Side panel of a rental robot, scraped often, replaced singly; 200 a year.

From the drive axle along, the floor up, the middle outward:
- Outside face at 235 mm, height 96 to 370 mm.
- Front cover's edge: 310 mm ahead at the top, 295 at height 194. Nose's edge: 293 at 143, 310 at the bottom. Rear cover's edge: 295 behind.
- Lidar view: heights 143 to 194, back to 105 ahead.
- Drive wheel: 165 across, out to 231, 12 up, 13 down.
- Casters sweep 52 mm at height 96, and get 62 mm of room, around points 160 out, 256 ahead and 232 behind.
- Frame arms with upright nibs 8 to 12 mm inside the face: 270 and 0 ahead, 250 behind.
- M4 threads, below at 221 out: 284 and 130 ahead, 190 behind; behind the face: 135 ahead at height 361, 227 at 207, 108 behind at 204.
- Diffuser 364 x 33 mm, middle 96 behind, height 167.5, showing which way is forward.

At 200 a year a mould for a 600 mm panel can't pay, so this is 1.2 mm DC01, laser-cut and folded. Flanges 21 mm wide along top and bottom stiffen it and carry most of its fixings.

The top flange has three L-shaped slots. The cover is pushed on over the nibs and slid 7 mm forward, and then it hangs by itself while six M4 screws go in. Their holes are 5.5 mm, to absorb the spread of folds and welds. The rear cover must be off for the slide, as its edge is only 0.8 mm behind: to change a side panel, first undo the rear cover's two screws and take it off.

The wheel's hub reaches 17 mm past the flange's inner edge, so the lower flange stops for 190 mm beside it. Round scallops let the casters swing. The front edge follows both leaning neighbours with a 0.8 mm gap, and a notch continues the lidar's slot.

For the light I cut one long bar and two short ones, 23 mm high, all with pointed ends that show forward. The diffuser is taped behind them, so no wire has to be unplugged when the panel is changed.

The part in build123d (millimetres):

```python
"""Right cover."""

import functools
from math import asin, atan2, cos, hypot, sin
from build123d import *

WIDE = {4: 5.5, 6: 7.5}  # clearance holes across bends and welds
SEAM = 0.8  # between covers
HALF_W, REAR_Y, CORNER_R, CROWN_R, SKIN = 235, 335, 35, 1350, 1.2
BASE_Z = 127
BASE_T = 3
SPACER = 30
NOSE_SPACER = 12
FLOOR_Z = BASE_Z + BASE_T
SKIRT_Z = BASE_Z - SPACER - SKIN
SLOT_Z, ROOF_Z, SLOT_END_Y = FLOOR_Z + NOSE_SPACER + SKIN, 194, -105
DECK_Z = 375
DECK_T = 4
RAIL_Z = DECK_Z - DECK_T
COVER_Z = RAIL_Z - SEAM
BROW_Y, BROW_LEAN, NOSE_Y, NOSE_LEAN = -366, 5, -369, -20
ROLL_LAND, ROLL_LEG = 2, 5  # flats between and after the rolled bends
LIP = 21
LIP_X = 221
LIP_GAP = 95
SIDE_FIX = (-284, -130, 190)
TOP_SCREW, LIGHT_SCREW, ROOF_SCREW = (-135, 361), (108, 204), (-227, 207)  # y and z of the heads on each side cover
SIDE_HOOKS = (-270, 0, 250)
HOOK_T = 3
HOOK_NIB = (8, 12)
HOOK_SLIDE = 7
LIGHT_Z, LIGHT_H, CHEVRON, LIGHT_BARS = 167.5, 23, 8, ((-75, -43), (-35, -5), (3, 259))
CASTER_X = 160
CASTER_YS = (-256, 232)
SWIVEL_ROOM = 62
LOW = (Align.CENTER, Align.CENTER, Align.MIN)
CUT = Mode.SUBTRACT
BROW = Plane(Pos(0, BROW_Y, DECK_Z) * Rot(BROW_LEAN, 0, 0))
NOSE = Plane(Pos(0, NOSE_Y, SKIRT_Z) * Rot(NOSE_LEAN, 0, 0))


def folded(plane, line, t, r=None):
    """The section of a sheet that lies to the left of line, bent with the inside radius r."""
    r = r or t
    near = [Vector(p) for p in line]
    ways = [(b - a).normalized() for a, b in zip(near, near[1:])]
    lefts = [Vector(-w.Y, w.X) for w in ways]
    far = [p + (a + b) * (t / (1 + a.dot(b))) for p, a, b in zip(near, lefts[:1] + lefts, lefts + lefts[-1:])]
    outside = [a.cross(b).Z > 0 for a, b in zip(ways, ways[1:])]
    with BuildSketch(plane) as sketch:
        with BuildLine():
            FilletPolyline(near, radius=[r + t if out else r for out in outside])
            FilletPolyline(far, radius=[r if out else r + t for out in outside])
            Line(near[0], far[0])
            Line(near[-1], far[-1])
        make_face()
    return sketch.sketch


def outline(plane, points):
    with BuildSketch(plane) as sketch:
        with BuildLine():
            Polyline(points, close=True)
        make_face()
    return sketch.sketch


CROWN_TURN = asin((HALF_W - CORNER_R) / hypot(CROWN_R - CORNER_R, ROLL_LAND)) - atan2(ROLL_LAND, CROWN_R - CORNER_R)
PROW_DEPTH = CROWN_R * (1 - cos(CROWN_TURN)) + ROLL_LAND * sin(CROWN_TURN) + CORNER_R * cos(CROWN_TURN) + ROLL_LEG


def seam_y(plane, z):
    """Where the side cover begins behind a leaning front cover."""
    edge = plane.from_local_coords((0, PROW_DEPTH + SEAM, 0))
    return edge.Y + (z - edge.Z) * plane.z_dir.Y / plane.z_dir.Z


def hook_slot(place):
    """An L in a top flange, with x out of the skin: the cover is pushed on over the nib, and then slid along -y."""
    half, near, far = HOOK_T / 2 + 1, 1 - HOOK_NIB[0], -1 - HOOK_NIB[1]
    return outline(Plane(place), [(-LIP, -HOOK_SLIDE - half), (near, -HOOK_SLIDE - half), (near, half), (far, half), (far, half - HOOK_SLIDE), (-LIP, half - HOOK_SLIDE)])


@functools.cache
def make_left_cover():
    bend = 2 * SKIN
    with BuildPart() as p:
        inner, end = HALF_W - LIP, REAR_Y - CORNER_R - ROLL_LEG - SEAM
        extrude(folded(Plane.XZ, [(inner, SKIRT_Z), (HALF_W, SKIRT_Z), (HALF_W, COVER_Z), (inner, COVER_Z)], SKIN), REAR_Y, both=True)
        toe, brow = seam_y(NOSE, SKIRT_Z + bend), seam_y(BROW, COVER_Z - bend)
        extrude(outline(Plane.YZ, [(toe, SKIRT_Z - 1), (end, SKIRT_Z - 1), (end, COVER_Z + 1), (brow, COVER_Z + 1), (brow, COVER_Z - bend), (seam_y(BROW, ROOF_Z), ROOF_Z),
                                   (SLOT_END_Y, ROOF_Z), (SLOT_END_Y, SLOT_Z), (seam_y(NOSE, SLOT_Z), SLOT_Z), (toe, SKIRT_Z + bend)]), HALF_W + 1, both=True, mode=Mode.INTERSECT)
        with Locations((HALF_W, 0, SKIRT_Z)):  # no flange beside the drive wheel
            Box(3 * LIP, 2 * LIP_GAP, bend + 1, align=LOW, mode=CUT)
            Box(SKIN, 2 * (LIP_GAP - SKIN), bend + 1, align=(Align.MAX, Align.CENTER, Align.MIN))  # bend reliefs
        with Locations([(CASTER_X, y, SKIRT_Z) for y in CASTER_YS]):  # the casters swing through here
            Hole(SWIVEL_ROOM, bend)
        low, high = LIGHT_Z - LIGHT_H / 2, LIGHT_Z + LIGHT_H / 2
        for tip, tail in LIGHT_BARS:
            extrude(outline(Plane.YZ.offset(HALF_W), [(tip, LIGHT_Z), (tip + CHEVRON, low), (tail + CHEVRON, low), (tail, LIGHT_Z), (tail + CHEVRON, high), (tip + CHEVRON, high)]), bend, both=True, mode=CUT)
        with Locations([(LIP_X, y, SKIRT_Z) for y in SIDE_FIX]):
            Hole(WIDE[4] / 2, bend)
        with Locations(Plane.YZ.offset(HALF_W)), Locations(TOP_SCREW, LIGHT_SCREW, ROOF_SCREW):
            Hole(WIDE[4] / 2, bend)
        for y in SIDE_HOOKS:
            extrude(hook_slot(Pos(HALF_W, y, COVER_Z)), SKIN, both=True, mode=CUT)
    return p.part


with BuildPart() as p:
    add(make_left_cover())
    mirror(about=Plane.YZ, mode=Mode.REPLACE)

result = p.part
```
